Four of these strips join a scissor arm to its foot, in two pairs. Measure from the foot pivot: 10 mm eyelets pass through at 0 and 137 mm, with 20 mm nylon washers or rings against the faces there. One pair is clamped for slope at 37 mm. There a 20 mm friction disc presses on the inside, one strip takes an M6 self-clinching nut (8.75 mm seat), and the other is centred on an 8.6 mm spigot. The second pair runs free, with crossing strips 2 mm away on its inner side.

The clamped pair holds 10 N m about the foot. Folded, the arm's strips lie 23.6 mm apart. I'd like one part for all four places: 16,000 a year, painted, on presses up to 63 tonnes.

One strip can serve all four places if the clamp hole suits both the nut and the spigot. At 8.75 mm it does, and in the free pair it simply stays empty.

I blank it from 1.5 mm S355 in a progressive die, then tumble and paint it. The 8.75 mm hole is plugged for painting, as the nut's seat has no play for paint and the nut must grip bare steel. The width is 23 mm, just inside the folded spacing. The moment at the clamp hole is 10 × 100/137, or 7.3 N m for the pair. Across the 8.75 mm hole the two strips have a section modulus of 250 mm³, so the stress is 29 MPa.

Sideways the strip is much weaker, so a rib 1 mm high runs from 50 to 121 mm. It starts 3 mm clear of the friction disc and stops 16 mm short of the far eyelet, clear of its washer. The rib stands on one face only, so the strip can be turned to keep it away from crossing links. Between foot and clamp the discs need flat metal, and there is no rib. The eyelet holes are 10.2 mm, punched with play for paint.

The part in OpenSCAD (millimetres):

```openscad
// Base link.

$fn = 96;

CLAMP_R = 37;
BASE_PITCH = 137;
LINK_W = 23;
LINK_T = 1.5;
EYE_HOLE = 10.2;
CLINCH_HOLE = 8.75;  // seat of an M6 self-clinching nut
RIB_W = 9;  // the width is that of its top
RIB_H = 1;
RIB_CLEAR = 16;  // from a hole's centre to the rib's foot
RING_D = 20;

eps = 0.01;

// [x, diameter] of each hole, [start, end] of each rib
BASE_HOLES = [[0, EYE_HOLE], [CLAMP_R, CLINCH_HOLE], [BASE_PITCH, EYE_HOLE]];
BASE_RIBS = [[CLAMP_R + RING_D / 2 + 3, BASE_PITCH - RIB_CLEAR]];

// Rib with 45 degree flanks; they run on to eps below its foot
module rib(ends) {
    foot_r = RIB_W / 2 + RIB_H;
    hull()
        for (x = [ends[0] + foot_r, ends[1] - foot_r])
            translate([x, 0, -eps])
                cylinder(h = RIB_H + eps, r1 = foot_r + eps, r2 = RIB_W / 2);
}

module make_link(holes, ribs) {
    pitch = holes[len(holes) - 1][0];
    difference() {
        union() {
            linear_extrude(LINK_T)
                hull()
                    for (x = [0, pitch])
                        translate([x, 0])
                            circle(d = LINK_W);
            for (ends = ribs)
                translate([0, 0, LINK_T])
                    rib(ends);
        }
        for (hole = holes)
            translate([hole[0], 0, -eps])
                cylinder(h = LINK_T + 2 * eps, d = hole[1]);
        for (ends = ribs)
            rib(ends);
    }
}

make_link(BASE_HOLES, BASE_RIBS);
```
